An emergency stop sits in a window of a cart's end plate, where passing loads mustn't strike it but a hand can. This part carries the button.

- End plate: 25 mm thick, window 72 mm wide and 66 mm high. On its inner face are two M6 threads, 116 mm apart, level with the window's middle.
- Button: centred in the window, for a 22.3 mm hole in a panel up to 5 mm thick. Its 40 mm head stands 39 mm above the panel and must stay behind the plate's outer face.
- A sheet sill 62 mm wide, lining the window's lower edge, is welded to this part.
- Pressed with up to 150 N.
- 100 carts a year, one each.

A 39 mm head in a 25 mm plate needs its panel at least 14 mm behind the plate's inner face. I set it 20 mm back, so the head ends 6 mm inside the outer face.

A hat section does this in one piece. The crown carries the button, two legs give the depth, and two flanges screw to the plate through 6.6 mm holes. The legs stand 80 mm apart inside, so they are hidden behind the 72 mm window. The bracket is 76 mm high and covers the opening by 5 mm above and below. Its flanges reach 140 mm overall, enough for the screw heads.

In 2 mm DC01, 150 N on the 80 mm crown gives at most 3000 / 36 = 83 MPa beside the hole. Laser cutting and four bends make it without a special tool, and the steel welds easily to the sill.

CAD program (build123d, mm):

```python
"""Stop bracket. A hat section; the button stands on its crown, between the flanges.

The crown's back is z = 0, the end plate's inner face lies on z = 22, and y is up.
"""

from build123d import *

STOP_BRACKET_IN, STOP_BRACKET_DEEP, STOP_BRACKET_H, STOP_BRACKET_L, STOP_SCREW_PITCH = 80, 20, 76, 140, 116
PANEL_HOLE = 22.3  # IEC 60947-5-1 control hole
SHEET = 2
BEND_R = 2


def both_sides(points):
    """An outline's right half, and its mirror image."""
    return [*points, *[(-x, y) for x, y in reversed(points)]]


crown, wall = STOP_BRACKET_IN / 2, STOP_BRACKET_IN / 2 + SHEET
with BuildPart() as bracket:
    with BuildSketch(Plane.XZ) as section:
        with BuildLine():
            Polyline(*both_sides([(crown, SHEET), (crown, STOP_BRACKET_DEEP + SHEET), (STOP_BRACKET_L / 2, STOP_BRACKET_DEEP + SHEET),
                (STOP_BRACKET_L / 2, STOP_BRACKET_DEEP), (wall, STOP_BRACKET_DEEP), (wall, 0)]), close=True)
        make_face()
        for corners, r in (([(crown, SHEET), (wall, STOP_BRACKET_DEEP)], BEND_R),
            ([(wall, 0), (crown, STOP_BRACKET_DEEP + SHEET)], BEND_R + SHEET)):
            fillet([v for v in section.vertices() if (round(abs(v.X), 3), round(v.Y, 3)) in corners], r)
    extrude(amount=STOP_BRACKET_H / 2, both=True)
    Hole(PANEL_HOLE / 2)
    with GridLocations(STOP_SCREW_PITCH, 0, 2, 1):
        Hole(6.6 / 2)

result = bracket.part
```
